This part holds the upright axis of a hand-set prosthetic thumb on the socket. Datum: the axis; z up, with the thumb's knuckle at z 0; y toward the palm.

- A steel barrel turns in it: 5.46 mm thick above z -11.8, 3.96 below.
- The thumb's carrier hangs on the barrel by an eye at z -14.8 to -11.8. Its top is at z -1.6. It comes up to y 8.0, the thumb's cover to 8.35. The thumb's base begins 5.5 from the axis.
- Friction linings, 0.6 thick and 7.6 across, press on both faces of the lower bearing with 630 N, one against the eye.
- A 2 mm stop pin stands at y 4.9, by the eye.
- Socket pad: flat, at y 11.2, x -6.3 to 14.5, z -19.2 to 5.8, with one corner cut off from x 9 at the foot to z -12 at the side x 14.5. The socket leaves at least 0.3 round it.
- A cable bush, 3.35 across, passes at x -3.4, z -10.2.
- Pinching puts 1.6 N m across the axis.
- 300 a year.

Two arms on a plate hold the barrel above and below the carrier. Their middles are 19.3 mm apart, so 1.6 N m puts only 83 N on each bore. That allows 7075 aluminium, milled in one piece so that the bores line up. 

The upper arm has a radius of 5.2 and clears the thumb's base by 0.3 as it swings. It starts 0.7 above the carrier. The lower arm is 2.9 thick and begins 0.6 under the eye, which is the lining's room. Its radius of 4.2 backs the whole lining. The 630 N squeezes this arm from both sides and doesn't bend it.

The plate is 2.5 thick, and its face at y 8.7 lets the carrier pass with 0.7 and the thumb's cover with 0.35. Three M2.5 countersunk screws keep their heads out of that gap. Holes for the stop pin and the cable bush complete it.

The part in CadQuery (millimetres):

```python
"""Swivel bracket."""

import cadquery as cq

PLUG_AT = (-4.8, 10.2)
LEAD_IN = 0.3  # chamfer at the top of the upper bore
WIRE_HOLE = 3.4
EYE_BOTTOM = -14.8
AXLE_D = 5.5
SHANK_D = 4
ARM_TOP, ARM_UNDER, ARM_R, ARM_EDGE = 5.8, -0.9, 5.2, 0.8
FRICTION_T = 0.6
LOW_TOP, LOW_UNDER, LOW_R = EYE_BOTTOM - FRICTION_T, -18.3, 4.2
PLATE_FRONT, PLATE_BACK, PLATE_X, PLATE_FOOT = 8.7, 11.2, (-6.3, 14.5), -19.2
STOP_R = 4.9
STOP_D = 2
BRACKET_SCREWS, BRACKET_WIRE = [(10.4, 1.6), (10.4, -9), (1.5, -5.6)], (-3.4, -PLUG_AT[1])


def level(z):
    return cq.Workplane("XY", origin=(0, 0, z))


def facing(y):
    """The x-z plane at y; its normal is -y, away from the palm."""
    return cq.Workplane("XZ", origin=(0, y, 0))


def arm(r, z0, z1):
    """A round-ended arm that reaches to the back of the plate."""
    return (
        level(z0)
        .moveTo(-r, PLATE_BACK)
        .lineTo(-r, 0)
        .threePointArc((0, -r), (r, 0))
        .lineTo(r, PLATE_BACK)
        .close()
        .extrude(z1 - z0)
    )


left, right = PLATE_X
upper = arm(ARM_R, ARM_UNDER, ARM_TOP).faces(">Z").edges("not >Y").chamfer(ARM_EDGE)
lower = arm(LOW_R, LOW_UNDER, LOW_TOP)

plate = (
    facing(PLATE_BACK)
    .polyline([(left, PLATE_FOOT), (9, PLATE_FOOT), (right, -12), (right, ARM_TOP), (left, ARM_TOP)])
    .close()
    .extrude(PLATE_BACK - PLATE_FRONT)
    .edges("|Y").edges(">X").edges("<Z").fillet(3)
    .edges("|Y").edges("<Z").edges(">X").fillet(1)
    .edges("|Y").edges(">Z").fillet(2)
)

bracket = (
    upper.union(lower)
    .union(plate)
    .copyWorkplane(level(ARM_TOP))
    .pushPoints([(0, 0)])
    .cskHole(AXLE_D, AXLE_D + 2 * LEAD_IN, 90, depth=ARM_TOP - ARM_UNDER)
    .copyWorkplane(level(LOW_TOP))
    .pushPoints([(0, 0)])
    .hole(SHANK_D, LOW_TOP - LOW_UNDER)
    .copyWorkplane(level(LOW_TOP))
    .pushPoints([(0, STOP_R)])
    .hole(STOP_D + 0.05, LOW_TOP - LOW_UNDER)
    # clearance holes with 90 degree seats
    .copyWorkplane(facing(PLATE_FRONT))
    .pushPoints(BRACKET_SCREWS)
    .cskHole(2.7, 5.7, 90, depth=3)
    .copyWorkplane(facing(PLATE_FRONT))
    .pushPoints([BRACKET_WIRE])
    .hole(WIRE_HOLE, PLATE_BACK - PLATE_FRONT)
)

result = bracket
```
